We need the lower hub shell of a ball-caged toy quadcopter. Heights are from the floor, x and y from the ball's axis, in mm.

It closes at height 30 under a 43 round hub with four arms at 45°, by a 1.4 screw in each arm at radius 25, into a boss 2.8 across that reaches down to 29.2. The shell also closes two slots, 5 wide, in the hub's wall under its spokes: at +y up to 37.2, and at -y only up to 33, because a switch knob passes there with its underside at 34. It supports four 7 mm motors at radius 40.5, whose lower ends are at 26.3. It enters from below between feet that reach in to radius 47.7.

Inside lies a cell, 33 x 17 x 7.5 and 8 g, centred at x 0.7, underside at 9.5. A foam pad on its top, 11.5 x 7 x 2 and centred at x 3.5, is squeezed to 1.4. Its leads leave at the +x end and turn back to a connector above it. Its cover, 21.4 wide and 0.8 thick, underside at 7, slides off 8 mm toward +x. Its +x end is a cap, which closes the shell from x 21 at the top to 25.2 and rises to 29.8. The cover hangs by hooks at x -14.2 and 15.7 that reach out to y ±10.7, undersides at 8.95, and a 10 wide barb catches at x -21.7. A knock puts 11 N on the hooks.

Three 5 mm optical parts look down at (-5.5, -14.8), (3.3, -15.2) and (0, 15); the first and last wear 6 mm sleeves.

The shell hangs under a flying toy, so I keep it to 0.7 mm walls in moulded polypropylene. All its features open up or down, and the mould needs no slides.

Four ribs in each motor cup have a step under the can, which bears it when a propeller is pressed on. Their crests, on a 6.9 mm circle, steady its lower end. The cups reach 45.8 mm from the axis and pass the feet with 1.9 mm to spare.

The cover's hooks ride on rails 0.9 mm thick and overlap them by 0.75 mm. A gap in each rail lets the rear hooks drop out after the 8 mm slide. A 0.8 mm ridge holds the barb.

Two bridges stop the cell 0.3 mm above its top, and a front stop keeps its push off the cover. Two brackets hold its rear end, and a narrow roof strip at 18.4 presses the foam pad and carries the connector. The walls beside the cell stay low, because a closed box would weigh more.

The optical parts press into bores from above. The sleeves go in from below, up to a shoulder.

CAD program (CadQuery, mm):

```python
"""Belly."""

from math import cos, radians, sin, tan
import cadquery as cq

WALL = 0.7
DRAFT = 1.0
LONG_DRAFT = 0.6  # on ribs, bosses and deep tubes
PLAY = 0.1
SLIDE = 0.25  # play where two mouldings slide or locate
GRIP = 0.1  # interference of the press fits
CLEAR_D = 1.5
COUNTERBORE_D = 3.0
BOSS_D = 3.0
HUB_R = 21.5
HUB_BOTTOM = 7.0
SEAM = 30.0
BELLY_DRAFT = 2.5
MOTOR_R, ARM_ANGLE = 40.5, 45.0
ARM_ROOT, ARM_END, ARM_ROOT_W, ARM_END_W, ARM_EDGE = 17.0, 38.0, 8.0, 4.8, 1.8
ARM_BOTTOM, ARM_KNEE, ARM_END_BOTTOM, KNEE_ROUND, CUP_BLEND = 23.0, 31.0, 17.0, 6.0, 2.0
ARM_SCREW_R = 25.0
SPIGOT_H = 0.8
ARM_WEB_T = 3.0
POD_D = 10.6
POD_BOTTOM = 16.0
POD_EDGE = 2.6
POD_TOP = 47.0
POD_VENT_D, POD_VENT_R, PIP_D = 1.7, 3.3, 1.0
SEAT_R, SEAT_W, SEAT_GUIDE = 2.5, 0.9, 2.8  # four ribs in each cup bear the can and grip its lower end
SPOKE_W = 4.6
LED_D = 5.0
SLEEVE_D = 6.0
SLEEVE_L = 8.7
PORT_RECEIVER, PORT_CLEAR, PORT_SINGLE = (-5.5, -14.8), (3.3, -15.2), (0.0, 15.0)
SLEEVE_TIP = 1.5  # above the soles
PORT_TOP, PORT_SEAT, PORT_WEB = 11.3, 2.9, 4.0
PORT_SHOULDER = SLEEVE_TIP + SLEEVE_L
BOX_L, BOX_W, BOX_CORNER, BOX_EDGE, CAP_X = 50.4, 25.6, 2.0, 1.2, 20.8
BAY_X, BAY_W = -16.2, 21.8
BAY_TOP, COAMING_TOP, COAMING_SOLID, ROOF_W = 18.4, 11.3, 15.2, 7.0  # the bay has low walls, and a strip for a roof
HATCH_T = 0.8
HATCH_GAP = 0.2
HOOK_REACH = 1.0
RAIL_T = 0.9
RAIL_GAP = (-7.4, -4.0)
RAIL_END = 17.3
RAIL_LEAD, SHUT_PLAY, SHUT_L = 0.3, 0.1, 3.0  # over the last of its travel the rails take up the hatch's play
TONGUE_W = 10.0
RIDGE_X = -21.3
RIDGE_H = 0.8
BARB_ANGLE = 60
CELL_SIZE, CELL_X, CELL_Z = (33.0, 17.0, 7.5), 0.7, 9.5
CELL_PLAY = 0.3
BRIDGE_XS = (-3.0, 10.0)
BRIDGE_T = 1.0
STOP_Y = 5.5
STOP_Z = 11.0
BRACKET_Y, BRACKET_FOOT, BRACKET_NOSE = 6.2, 3.2, 3.0  # two brackets reach over the cell's rear end
BOARD_Z = 37.2
SWITCH_SIZE = (8.6, 4.4, 4.4)
KNOB_W = 2.0
MOTOR_D = 7.0
MOTOR_L = 20.0
MOTOR_Z = POD_TOP - WALL - MOTOR_L


def lean(height, draft=DRAFT):
    """How far a drafted wall moves over that height."""
    return abs(height) * tan(radians(draft))


def polar(r, angle):
    """The point r out along that angle."""
    a = radians(angle)
    return r * cos(a), r * sin(a)


def outline(*corners, y=0.0):
    """A sketch through the corners (x, z), at that y; a third number rounds that corner."""
    sketch = cq.Sketch().polygon([c[:2] for c in (*corners, corners[0])])
    for u, v, *radius in corners:
        if radius and radius[0] > 0:
            sketch = sketch.vertices(cq.selectors.NearestToPointSelector((u, v, 0))).fillet(radius[0]).reset()
    return cq.Workplane("XZ", origin=(0, y, 0)).placeSketch(sketch)


def turned(*corners):
    """The outline through the corners (r, z), revolved about Z."""
    return outline(*corners).revolve(360, (0, 0, 0), (0, 1, 0))


def pin(d, root, tip, draft=LONG_DRAFT):
    """A drafted round boss or hole about Z, d across at its root."""
    return turned((0, root), (d / 2, root), (d / 2 - lean(tip - root, draft), tip), (0, tip))


def block(x0, x1, y0, y1, root, tip, draft=LONG_DRAFT):
    """A drafted rib, pad or pocket that has those sizes at its root."""
    plan = cq.Workplane("XY", origin=((x0 + x1) / 2, (y0 + y1) / 2, root)).rect(abs(x1 - x0), abs(y1 - y0))
    return plan.extrude(tip - root, taper=draft)


def counterbore(mouth, seat):
    """The way of a screw from below: a drafted bore and the hole through its floor."""
    r, clear = COUNTERBORE_D / 2, CLEAR_D / 2
    return turned((0, mouth), (r + lean(seat - mouth, LONG_DRAFT), mouth), (r, seat), (clear, seat), (clear, seat + WALL), (0, seat + WALL))


def round_axis(feature, count=4, start=ARM_ANGLE):
    """Copies of a feature, evenly spaced about Z."""
    copies = cq.Workplane()
    for k in range(count):
        copies = copies.add(feature.rotate((0, 0, 0), (0, 0, 1), start + k * 360 / count))
    return copies


def arm_bar(inset, *ridge):
    """Half of an arm, from the seam to its ridge line (r, z), tapered in plan and rounded along the ridge."""
    root, end, depth = ARM_ROOT_W / 2 - inset, ARM_END_W / 2 - inset, SEAM - HUB_BOTTOM
    plan = cq.Wire.makePolygon(
        [cq.Vector(ARM_ROOT, -root, SEAM), cq.Vector(ARM_END, -end, SEAM), cq.Vector(ARM_END, end, SEAM), cq.Vector(ARM_ROOT, root, SEAM)],
        close=True,
    )
    tip = plan.offset2D(-lean(depth, LONG_DRAFT), "intersection")[0].translate(cq.Vector(0, 0, -depth))
    side = outline(*ridge, (ARM_END, SEAM), (ARM_ROOT, SEAM), y=ARM_ROOT_W).extrude(2 * ARM_ROOT_W)
    bar = cq.Workplane(obj=cq.Solid.makeLoft([plan, tip], True)).intersect(side)
    along = bar.edges().filter(lambda e: abs(e.tangentAt(0.5).x) > 0.5 and abs(e.Center().z - SEAM) > 1)
    return along.fillet(ARM_EDGE - inset)


def box_body(inset):
    """The battery box, whose +X end is the hatch's cap."""
    length, width, corner = BOX_L - 2 * inset, BOX_W - 2 * inset, BOX_CORNER - inset
    depth = SEAM - HUB_BOTTOM - inset
    s = lean(depth)
    root = cq.Sketch().rect(length, width).vertices().fillet(corner).reset()
    tip = cq.Sketch().rect(length - 2 * s, width - 2 * s).vertices().fillet(corner - s).reset()
    box = cq.Workplane("XY", origin=(0, 0, SEAM)).placeSketch(root, tip.moved(cq.Location(cq.Vector(0, 0, -depth)))).loft(ruled=True)
    return box.faces("<Z").edges().fillet(BOX_EDGE - inset)


def cap_room():
    """The room of the hatch's cap, behind the drafted joint between belly and cap."""
    end, half = BOX_L / 2 + WALL, BOX_W / 2 + WALL
    return outline((CAP_X - lean(SEAM), 0), (end, 0), (end, SEAM), (CAP_X, SEAM), y=half).extrude(2 * half)


def belly_body(inset):
    """The belly's outside, or what lies that far inside it."""
    r, floor = POD_D / 2 - inset, POD_BOTTOM + inset
    cup = turned((0, SEAM), (r, SEAM), (r - lean(SEAM - floor, 2 * DRAFT), floor, POD_EDGE - inset), (0, floor))
    arm = arm_bar(
        inset,
        (ARM_ROOT, ARM_BOTTOM + inset),
        (ARM_KNEE + inset / 2, ARM_BOTTOM + inset, KNEE_ROUND + inset),
        (ARM_END, ARM_END_BOTTOM + 1.4 * inset),
    ).union(cup.translate((MOTOR_R, 0, 0)))
    if not inset:
        # the edges where the arm runs into the wall of the cup
        arm = arm.edges().filter(
            lambda e: MOTOR_R - POD_D / 2 < e.Center().x < ARM_END and e.Center().z < SEAM - 1 and abs(e.tangentAt(0.5).x) < 0.5
        ).fillet(CUP_BLEND)
    r, floor = HUB_R - inset, HUB_BOTTOM + inset
    hub = turned((0, SEAM), (r, SEAM), (r - lean(SEAM - floor, BELLY_DRAFT), floor, BOX_EDGE - inset), (0, floor))
    return hub.union(box_body(inset)).union(round_axis(arm))


RAIL_Y = BAY_W / 2 - HATCH_GAP - HOOK_REACH + SLIDE
RAIL_TOP = HUB_BOTTOM + HATCH_T + SLIDE + RAIL_T
CELL_END, CELL_ROOM_TOP, ROOF_TOP = CELL_X + CELL_SIZE[0] / 2, CELL_Z + CELL_SIZE[2] + CELL_PLAY, BAY_TOP + WALL
STOP_X = CELL_END + CELL_PLAY
SLEEVED_PORTS, SLEEVED_TOP = (PORT_SINGLE, PORT_RECEIVER), PORT_SHOULDER + PORT_SEAT


def bay():
    """The opening in the floor, up to the top of the rails."""
    return block(BAY_X, BOX_L / 2, -BAY_W / 2, BAY_W / 2, HUB_BOTTOM, RAIL_TOP)


def cell_room():
    """The room of the cell with its lead-in, the way of its lead, and the way of the front hooks under the stop."""
    half, end = CELL_SIZE[1] / 2 + CELL_PLAY, BRIDGE_XS[-1] + BRIDGE_T
    start, spread = BRIDGE_XS[0] - 3 * BRIDGE_T, lean(COAMING_TOP - RAIL_TOP, 25)
    lead_in = (
        cq.Workplane("XY", origin=((start + end) / 2, 0, COAMING_TOP))
        .rect(end - start, 2 * half)
        .workplane(offset=RAIL_TOP - COAMING_TOP)
        .rect(end - start + 2 * spread, 2 * (half + spread))
        .loft(ruled=True)
    )
    return (
        block(BAY_X, end, -half, half, HUB_BOTTOM, CELL_ROOM_TOP)
        .union(lead_in)
        .union(block(end - BRIDGE_T, BOX_L / 2, -STOP_Y, STOP_Y, HUB_BOTTOM, CELL_ROOM_TOP))
        .union(block(RAIL_END, BOX_L / 2, -BAY_W / 2, BAY_W / 2, HUB_BOTTOM, STOP_Z))
    )


def port_bore(top, sleeved):
    """The seat of an optical part, whose flange lies on top; a sleeve goes in from below, up to a shoulder."""
    r, wide = (LED_D - GRIP) / 2, (SLEEVE_D - GRIP) / 2
    mouth = [(r + PLAY, HUB_BOTTOM), (r, top - PORT_SEAT)]
    if sleeved:
        mouth = [(wide + 2 * PLAY, HUB_BOTTOM), (wide + lean(PORT_SEAT), PORT_SHOULDER - PORT_SEAT), (wide, PORT_SHOULDER), (r + lean(PORT_SEAT), PORT_SHOULDER)]
    return turned((0, HUB_BOTTOM), *mouth, (r, top), (0, top))


def belly_openings():
    """(those that the cavity forms from below, those that the core forms from above)"""
    below = [port_bore(SLEEVED_TOP, True).translate((*at, 0)) for at in SLEEVED_PORTS]
    below.append(port_bore(PORT_TOP, False).translate((*PORT_CLEAR, 0)))
    below.append(round_axis(counterbore(ARM_BOTTOM, SEAM - SPIGOT_H - WALL).translate((ARM_SCREW_R, 0, 0))))
    for angle in (-90, 0, 90):
        x, y = polar(POD_VENT_R, angle)
        below.append(round_axis(pin(POD_VENT_D, POD_BOTTOM, POD_BOTTOM + POD_EDGE).translate((MOTOR_R + x, y, 0))))
    return below, [round_axis(pin(BOSS_D, SEAM, SEAM - SPIGOT_H).translate((ARM_SCREW_R, 0, 0)))]


def motor_seat():
    """The ribs of one cup: a step under the can, and crests with a lead-in that grip it."""
    crest, top, lead = (MOTOR_D - GRIP) / 2, MOTOR_Z + SEAT_GUIDE, WALL / 2
    can = outline((0, MOTOR_Z), (crest, MOTOR_Z), (crest, top - 2 * lead), (crest + lead, top), (0, top), y=SEAT_W).extrude(2 * SEAT_W)
    rib = block(SEAT_R, POD_D / 2, -SEAT_W / 2, SEAT_W / 2, POD_BOTTOM, top).cut(can)
    return round_axis(rib, 4, 45)


def cradle():
    """The low walls of the bay, and what holds the cell: two bridges and a front stop under the roof strip, and two brackets behind."""
    side = BAY_W / 2 - PLAY / 2
    foot = BAY_X - BRACKET_FOOT
    slope = outline((foot, HUB_BOTTOM), (0, HUB_BOTTOM), (0, ROOF_TOP), (foot + lean(ROOF_TOP - HUB_BOTTOM, 5), ROOF_TOP), y=BRIDGE_T).extrude(2 * BRIDGE_T)
    bracket = block(foot, BAY_X + BRACKET_NOSE, -BRIDGE_T / 2, BRIDGE_T / 2, HUB_BOTTOM, ROOF_TOP).intersect(slope)
    parts = []
    for hand in (1, -1):
        parts.append(block(BAY_X - WALL, CAP_X + WALL, hand * side, hand * (side + WALL + PLAY), HUB_BOTTOM, COAMING_TOP))
        parts.append(block(BAY_X - WALL - PLAY, BAY_X + PLAY, hand * BRACKET_Y, hand * BOX_W / 2, HUB_BOTTOM, RAIL_TOP))
        for start, end in ((COAMING_SOLID, CAP_X + WALL), (BAY_X - WALL - PLAY, -COAMING_SOLID)):
            parts.append(block(start, end, hand * side, hand * (BOX_W / 2 + WALL), HUB_BOTTOM, COAMING_TOP))
        parts.append(bracket.translate((0, hand * BRACKET_Y, 0)))
    for x in BRIDGE_XS:
        parts.append(block(x - BRIDGE_T / 2, x + BRIDGE_T / 2, -side - WALL, side + WALL, RAIL_TOP, ROOF_TOP))
    parts.append(block(STOP_X, STOP_X + BRIDGE_T, -BOX_W / 2, BOX_W / 2, STOP_Z, ROOF_TOP))
    parts.append(block(BRIDGE_XS[0], STOP_X + BRIDGE_T / 2, -ROOF_W / 2, ROOF_W / 2, BAY_TOP, ROOF_TOP, 0))
    body = parts[0]
    for part in parts[1:]:
        body = body.union(part)
    return body


def rails():
    """The hatch's plate slides under them and its hooks on top; their ends are chamfered on both sides."""
    under, shut = RAIL_TOP - RAIL_T, HUB_BOTTOM + HATCH_T + SHUT_PLAY

    def end(x, way):
        root = x - way * 2 * RAIL_LEAD
        return [(root, under), (x, under + RAIL_LEAD), (x, RAIL_TOP - RAIL_LEAD), (root, RAIL_TOP)][::way]

    rear = [(BAY_X - WALL / 2, shut), (BAY_X + SHUT_L, shut), (BAY_X + 2 * SHUT_L, under), *end(RAIL_GAP[0], 1), (BAY_X - WALL / 2, RAIL_TOP)]
    front = end(RAIL_GAP[1], -1) + end(RAIL_END, 1)
    width = (BAY_W + WALL) / 2 - RAIL_Y
    pair = outline(*rear, y=RAIL_Y).extrude(-width).union(outline(*front, y=RAIL_Y).extrude(-width))
    return pair.union(pair.mirror("XZ"))


def make_belly():
    below, above = belly_openings()
    floor = HUB_BOTTOM + WALL
    arm_boss = pin(COUNTERBORE_D + 2 * WALL + 2 * PLAY, ARM_BOTTOM, SEAM).union(
        block(-ARM_WEB_T / 2, ARM_WEB_T / 2, -ARM_ROOT_W / 2, ARM_ROOT_W / 2, ARM_BOTTOM, SEAM)
    )

    # all that is trimmed to the shell; rails and ridge follow after the cuts
    inner = (
        cradle()
        .union(round_axis(motor_seat().translate((MOTOR_R, 0, 0))))
        .union(round_axis(arm_boss.translate((ARM_SCREW_R, 0, 0))))
    )
    for at in SLEEVED_PORTS:
        inner = inner.union(pin(SLEEVE_D + 2 * WALL, HUB_BOTTOM, PORT_SHOULDER + WALL).translate((*at, 0)))
        inner = inner.union(pin(LED_D + 2 * WALL, HUB_BOTTOM, SLEEVED_TOP).translate((*at, 0)))
    inner = inner.union(pin(LED_D + 2 * WALL, HUB_BOTTOM, PORT_TOP).translate((*PORT_CLEAR, 0)))
    for x, y in (*SLEEVED_PORTS, PORT_CLEAR):
        way = 1 if y > 0 else -1
        inner = inner.union(block(x - PORT_WEB / 2, x + PORT_WEB / 2, way * (BAY_W + WALL) / 2, way * HUB_R, HUB_BOTTOM, PORT_SHOULDER))
    inner = inner.intersect(belly_body(WALL / 2))

    belly = belly_body(0).cut(belly_body(WALL)).union(inner)
    for room in (bay(), cell_room(), cap_room(), *below, *above):
        belly = belly.cut(room)
    belly = belly.union(rails())
    belly = belly.union(round_axis(pin(PIP_D, POD_BOTTOM, POD_BOTTOM - PIP_D / 4, 30).translate((MOTOR_R, 0, 0))))

    back = RIDGE_X - RIDGE_H / 2
    ridge = outline(
        (back - RIDGE_H / tan(radians(BARB_ANGLE)), floor),
        (RIDGE_X + 2 * RIDGE_H, floor),
        (back + RIDGE_H, floor + RIDGE_H),
        (back, floor + RIDGE_H),
        y=TONGUE_W / 2,
    )
    belly = belly.union(ridge.extrude(TONGUE_W))  # the tongue snaps over it

    for hand, top in ((1, BOARD_Z), (-1, BOARD_Z - SWITCH_SIZE[2] / 2 - KNOB_W)):  # tabs that close the slots under two spokes
        plan = (
            cq.Sketch()
            .circle(HUB_R)
            .circle(HUB_R - WALL, mode="s")
            .push([(0, hand * HUB_R)])
            .rect(SPOKE_W, HUB_R, mode="i")
            .reset()
        )
        belly = belly.union(cq.Workplane("XY", origin=(0, 0, SEAM)).placeSketch(plan).extrude(top - SEAM, taper=LONG_DRAFT))
    return belly


result = make_belly()
```
